Two of these close the ends of a toy robot's body, 400,000 a year. Children should see the gears through them. Datum: back face z=0, x across, y up from the table, mm.
- Side plates end on the back face, outer sides at x=±27, from y=26 to 73.5. Their tabs, 2.9 wide and 4.3 high, stand 2.55 forward at x=±23.45, y=34 and 69.5.
- Fork pins: 3.82 mm shanks pass through at (±19, 50) into eyes behind; their 6 mm shoulders rest at z=2.8. Each carries up to 11 N upward, 16 mm in front.
- The head may plug in at (0, 50): 6.45 mm peg, 11 long, shoulder at z=2.8. An O-ring on it, 7 mm over all and 4.6 mm behind the shoulder, needs a 6.6 mm bore.
- An axle gear, 4 mm wide and 25.6 mm over its teeth, turns at x=0 about a line along x at y=17, z=-4.3. It sticks out under the panel and reaches y=29.1 at the back face.
- Hot windowsill, 70 C.

The panel must be transparent, tough and cheap in numbers, so it is clear ABS from a polished mould.

The field is only 1.2 mm thick. A rim 2.8 mm high and ribs 2.4 mm high stiffen it. Sink marks will show: the ribs are 0.9 to 1.2 mm wide, and only up to about 0.7 mm, 60% of the field, would they leave none. The ovals round the pins will sink more, as they are solid and 2.8 mm thick above and below the hole. The marks lie right behind ribs and ovals, which break the view anyway, so the gears can still be seen between them. Each tab window is 3.0 x 4.4 mm, a slip fit, and has its own collar. The tabs only locate the panel; the pins hold it.

Round each pin stands an upright oval boss, 7.6 x 12 mm and full height. It gives the 6 mm shoulder a flat seat and joins the upright rib that runs through it.

The head's peg needs more depth than 2.8 mm, or its O-ring would have nothing to press on. A tube therefore runs 3.2 mm behind the panel, making the bore 6 mm long. It stays open at the back for the rest of the peg.

The top has a notch and the bottom a shallow arch. The arch is 17 mm wide and rises to y=32, so it clears the axle gear by almost 3 mm.

The part in FreeCAD (millimetres):

```python
"""End panel. Its back lies on z = 0; x runs across the robot and y is the height above the table."""

import FreeCAD as App
import Part
from FreeCAD import Vector
from math import radians, tan

WALL = 1.2
DRAFT = 1
EDGE = 0.5  # radius of the rib frame's inner corners
LEAD = 0.3  # lead-in chamfer
SLIP = 0.1  # clearance of a solid peg, shank or tab
SOCKET = 3.8
RING_D = 5
RING_CORD = 1
RING_SQUEEZE = 0.2
RING_SEAT = RING_D + 2 * RING_CORD * (1 - RING_SQUEEZE)
THICK = 6  # length of the head's bore, through panel and tube
BODY_Y = 27  # face of a side plate
FORK_PITCH = 19
FORK_PIN_Z = 50
BODY_BOTTOM = 26
SIDE_RIM = 5
TAB_ZS, TAB_W, TAB_T = (34, 69.5), 4.4, 3
PANEL_T, PANEL_TOP = 2.8, 76.5  # end panel, over its rim
PANEL_NOTCH = (15, 11.5, 69)  # half widths at the top and at the bottom, height of the bottom
PANEL_ARCH_W, PANEL_ARCH_Z = 17, 32
PANEL_FIELD_W, PANEL_FIELD_ZS = 27, (38.5, 61.5)
OVAL = (7.6, 12)
PANEL_RIB_W = 0.9
NECK_COLLAR_D = 10


def pair(x, y):
    return (-x, y), (x, y)


def field(x0, x1, y0, y1, z0, z1, radius=0):
    """A block between limits, its upright edges rounded if a radius is given."""
    block = Part.makeBox(abs(x1 - x0), abs(y1 - y0), z1 - z0, Vector(min(x0, x1), min(y0, y1), z0))
    if radius:
        block = block.makeFillet(radius, [e for e in block.Edges if e.BoundBox.ZLength > (z1 - z0) / 2])
    return block


def rounded(corners, radius, inset, z):
    """A closed wire at height z through counterclockwise corners, rounded and then moved inward by inset."""
    arcs = []
    for i, corner in enumerate(corners):
        u = (corner - corners[i - 1]).normalize()
        v = (corners[(i + 1) % len(corners)] - corner).normalize()
        side = 1 if u.cross(v).z > 0 else -1  # outer or inner corner
        nu, nv = Vector(u.y, -u.x, 0), Vector(v.y, -v.x, 0)
        centre = corner - (nu + nv) * (side * radius / (1 + nu.dot(nv))) + Vector(0, 0, z)
        reach = side * (radius - side * inset)
        middle = (nu + nv).normalize()
        arcs.append((centre + nu * reach, centre + middle * reach, centre + nv * reach))
    edges = []
    for i, arc in enumerate(arcs):
        edges.append(Part.Arc(*arc).toShape())
        edges.append(Part.LineSegment(arc[2], arcs[(i + 1) % len(arcs)][0]).toShape())
    return Part.Wire(edges)


def slot(x, y, width, length, z0, z1):
    """An upright oval block."""
    r, h = width / 2, (length - width) / 2
    a, b = Vector(x + r, y - h, z0), Vector(x + r, y + h, z0)
    c, d = Vector(x - r, y + h, z0), Vector(x - r, y - h, z0)
    wire = Part.Wire([
        Part.LineSegment(a, b).toShape(),
        Part.Arc(b, Vector(x, y + h + r, z0), c).toShape(),
        Part.LineSegment(c, d).toShape(),
        Part.Arc(d, Vector(x, y - h - r, z0), a).toShape(),
    ])
    return Part.Face(wire).extrude(Vector(0, 0, z1 - z0))


def passage(diameter, top, bottom):
    """The room of a straight hole with a lead-in at both ends."""
    r = diameter / 2
    lower = Part.makeCone(r + LEAD, r, LEAD, Vector(0, 0, bottom))
    bore = Part.makeCylinder(r, top - bottom - 2 * LEAD, Vector(0, 0, bottom + LEAD))
    upper = Part.makeCone(r, r + LEAD, LEAD, Vector(0, 0, top - LEAD))
    return lower.multiFuse([bore, upper])


top, bottom, notch_z = PANEL_NOTCH
low, high = PANEL_FIELD_ZS
tab_x, rib_h = BODY_Y - SIDE_RIM + (TAB_T - SLIP) / 2, PANEL_T - 0.4
tabs = [spot for z in TAB_ZS for spot in pair(tab_x, z)]

outline = [Vector(x, y, 0) for x, y in (
    (-BODY_Y, BODY_BOTTOM),
    (-PANEL_ARCH_W / 2, BODY_BOTTOM),
    (-PANEL_ARCH_W / 2, PANEL_ARCH_Z),
    (PANEL_ARCH_W / 2, PANEL_ARCH_Z),
    (PANEL_ARCH_W / 2, BODY_BOTTOM),
    (BODY_Y, BODY_BOTTOM),
    (BODY_Y, PANEL_TOP),
    (top, PANEL_TOP),
    (bottom, notch_z),
    (-bottom, notch_z),
    (-top, PANEL_TOP),
    (-BODY_Y, PANEL_TOP),
)]
panel = Part.makeLoft([
    rounded(outline, 2, 0, 0),
    rounded(outline, 2, PANEL_T * tan(radians(DRAFT)), PANEL_T),
], True, True)
panel = panel.makeFillet(0.4, [e for e in panel.Edges if e.BoundBox.ZMin > PANEL_T - 0.01])

recess = Part.Face(rounded(outline, 2, WALL, WALL)).extrude(Vector(0, 0, PANEL_T))
panel = panel.cut(recess)

frame = field(-PANEL_FIELD_W / 2, PANEL_FIELD_W / 2, low, high, WALL, rib_h)
ribs = [frame.cut(field(WALL - PANEL_FIELD_W / 2, PANEL_FIELD_W / 2 - WALL, low + WALL, high - WALL, WALL, rib_h, EDGE))]
for z in (low + WALL / 2, high - WALL / 2):
    ribs.append(field(WALL / 2 - BODY_Y, BODY_Y - WALL / 2, z - WALL / 2, z + WALL / 2, WALL, rib_h))
for x, y in tabs:
    w, h = TAB_T / 2 + WALL, TAB_W / 2 + WALL
    ribs.append(field(x - w, x + w, y - h, y + h, WALL, rib_h, 1))
for side in (1, -1):  # an upright rib through each oval, and one that closes a pocket in each lower corner
    inner = side * (tab_x - TAB_T / 2 - WALL)
    ribs.append(field(side * (FORK_PITCH - PANEL_RIB_W / 2), side * (FORK_PITCH + PANEL_RIB_W / 2),
                      low + WALL / 2, high - WALL / 2, WALL, rib_h))
    ribs.append(field(inner, inner + side * PANEL_RIB_W, BODY_BOTTOM + WALL / 2, low + WALL / 2, WALL, rib_h))
panel = panel.multiFuse(ribs).removeSplitter()

bosses = [slot(x, y, OVAL[0], OVAL[1], WALL, PANEL_T) for x, y in pair(FORK_PITCH, FORK_PIN_Z)]
bosses.append(Part.makeCylinder(NECK_COLLAR_D / 2, PANEL_T - WALL, Vector(0, FORK_PIN_Z, WALL)))
panel = panel.multiFuse(bosses).removeSplitter()

for x, y in pair(FORK_PITCH, FORK_PIN_Z):
    panel = panel.cut(passage(SOCKET, PANEL_T, 0).translated(Vector(x, y, 0)))

# the head's place in other builds
post_r, post_h = RING_SEAT / 2 + WALL, THICK - PANEL_T
post = Part.makeCone(post_r, post_r - post_h * tan(radians(DRAFT)), post_h, Vector(0, FORK_PIN_Z, 0), Vector(0, 0, -1))
panel = panel.fuse(post).removeSplitter()
panel = panel.cut(passage(RING_SEAT, PANEL_T, PANEL_T - THICK).translated(Vector(0, FORK_PIN_Z, 0)))

for x, y in tabs:
    panel = panel.cut(field(x - TAB_T / 2, x + TAB_T / 2, y - TAB_W / 2, y + TAB_W / 2, 0, PANEL_T))

result = panel.removeSplitter()
Part.show(result)
```
